This upright carries one end of a welding positioner's tilting head and its tilt lock; 300 are needed a year. Positions are in mm from the tilt axis, rearward then up. A pivot flange with a 37.95 mm hub, 9.4 long, enters from outside on the axis, with four M8 screws on a 61 mm circle at 45 degrees. Two 15.9 mm tie rods butt against the inner face at (-12, -184) and (126, -184), each held by an M8 screw from outside. The lock's M10 stud passes through at (54.8, -78.2), and a 31.75 mm spacer presses on the inner face there with 4.2 kN. Below, the upright joins a steel tube foot, 41.3 mm wide, whose top is at -204.7 and runs from -134 to 167. It carries about 350 N of weight, and up to 1,200 N across the stud. Spatter and knocks are daily.

The part is flat and has to be welded to a steel foot, so I laser cut it from 3/8 inch S235 and powder coat it after welding. The hub's hole and the M8 threads are masked, because a coat of 0.06 mm or more a side would use up the hub's 0.05 mm of play. At 9.53 mm the plate just covers the 9.4 mm hub, and gives the M8 screws over seven turns of thread, so no nuts are needed inside. The hub's hole is bored to 38 mm, because it sets the pivot's position.

The head's radius of 45.5 mm leaves 11 mm of steel outside the M8 threads. Below it the front edge cuts back to a waist, and the lower edge is 187 mm long to take in both tie rods. The rod holes are 9 mm and the stud's is 11 mm, plain clearance.

A relief, 66 mm long and 20 high, splits the lower edge into two lands of 60.5 mm. Each land gets its own short welds, which put less heat into the plate than full-length seams.

CAD program (FreeCAD, mm):

```python
"""Right side plate."""

import FreeCAD as App
import Part
from FreeCAD import Vector
from math import cos, radians, sin, tan

PLATE = 9.53  # 3/8 inch plate
CLEARANCE = {3: 3.4, 4: 4.5, 5: 5.5, 6: 6.6, 8: 9, 10: 11}  # holes for metric screws
PIVOT_Z = 246
FOOT = 41.275
SIDE_R, SIDE_FRONT, SIDE_REAR = 45.5, -42, 145  # side plate, about the tilt axis
SIDE_BASE = FOOT - PIVOT_Z
FRONT_SLOPE, REAR_SLOPE, KNEE_SLOPE = 29, 34.5, 28
KNEE_Z, KNEE_R, WAIST_R, HIP_R = -163, 30, 38, 35
RELIEF_L, RELIEF_H, RELIEF_R = 66, 20, 8
ROD_YS = (-12, 126)
ROD_Z = -184
FLANGE_PCD = 61
HUB_D = 38
SLOT_R = 95.5
LEVER_ANGLE = 305


def polar(r, angle):
    return r * cos(radians(angle)), r * sin(radians(angle))


def circle_of(pcd, count, first):
    return [polar(pcd / 2, first + k * 360 / count) for k in range(count)]


FLANGE_SCREWS = circle_of(FLANGE_PCD, 4, 45)
ROD_HOLES = [(y, ROD_Z) for y in ROD_YS]
LEVER_AT = polar(SLOT_R, LEVER_ANGLE)


def side_blank():
    """The plate without its holes; a corner's third number is its radius."""
    front, rear, knee = radians(FRONT_SLOPE), radians(REAR_SLOPE), radians(KNEE_SLOPE)
    front_y = lambda z: -SIDE_R / cos(front) - z * tan(front)
    waist_z = (KNEE_Z + tan(knee) * (front_y(0) - SIDE_FRONT)) / (1 + tan(knee) * tan(front))
    hip_z = (SIDE_R / cos(rear) - SIDE_REAR) / tan(rear)
    middle = (SIDE_FRONT + SIDE_REAR) / 2
    corners = [
        polar(SIDE_R, 180 + FRONT_SLOPE),
        (front_y(waist_z), waist_z, WAIST_R),
        (SIDE_FRONT, KNEE_Z, KNEE_R),
        (SIDE_FRONT, SIDE_BASE),
        (middle - RELIEF_L / 2, SIDE_BASE),
        (middle - RELIEF_L / 2, SIDE_BASE + RELIEF_H, RELIEF_R),
        (middle + RELIEF_L / 2, SIDE_BASE + RELIEF_H, RELIEF_R),
        (middle + RELIEF_L / 2, SIDE_BASE),
        (SIDE_REAR, SIDE_BASE),
        (SIDE_REAR, hip_z, HIP_R),
        polar(SIDE_R, REAR_SLOPE),
    ]
    points = [Vector(c[0], c[1], 0) for c in corners]
    top = Vector(*polar(SIDE_R, (REAR_SLOPE + 180 + FRONT_SLOPE) / 2), 0)
    arc = Part.Arc(points[-1], top, points[0]).toShape()
    outline = Part.Wire(Part.makePolygon(points).Edges + [arc])
    blank = Part.Face(outline).extrude(Vector(0, 0, PLATE))
    for x, y, *radius in corners:
        if radius:
            at = Vector(x, y, PLATE / 2)
            upright = [e for e in blank.Edges if e.CenterOfMass.distanceToPoint(at) < 1e-3]
            blank = blank.makeFillet(radius[0], upright)
    return blank


def hole(at, diameter):
    return Part.makeCylinder(diameter / 2, PLATE + 2, Vector(at[0], at[1], -1))


def side_plate(outer_z):
    plate = side_blank().cut(hole((0, 0), HUB_D))
    centre = Vector(0, 0, outer_z)
    rim = [e for e in plate.Edges if e.CenterOfMass.distanceToPoint(centre) < 1e-3]
    plate = plate.makeChamfer(0.5, rim)
    holes = [hole(at, 8) for at in FLANGE_SCREWS]
    holes += [hole(at, CLEARANCE[8]) for at in ROD_HOLES]
    return plate.cut(holes)


result = side_plate(PLATE).cut(hole(LEVER_AT, CLEARANCE[10]))
Part.show(result)
```
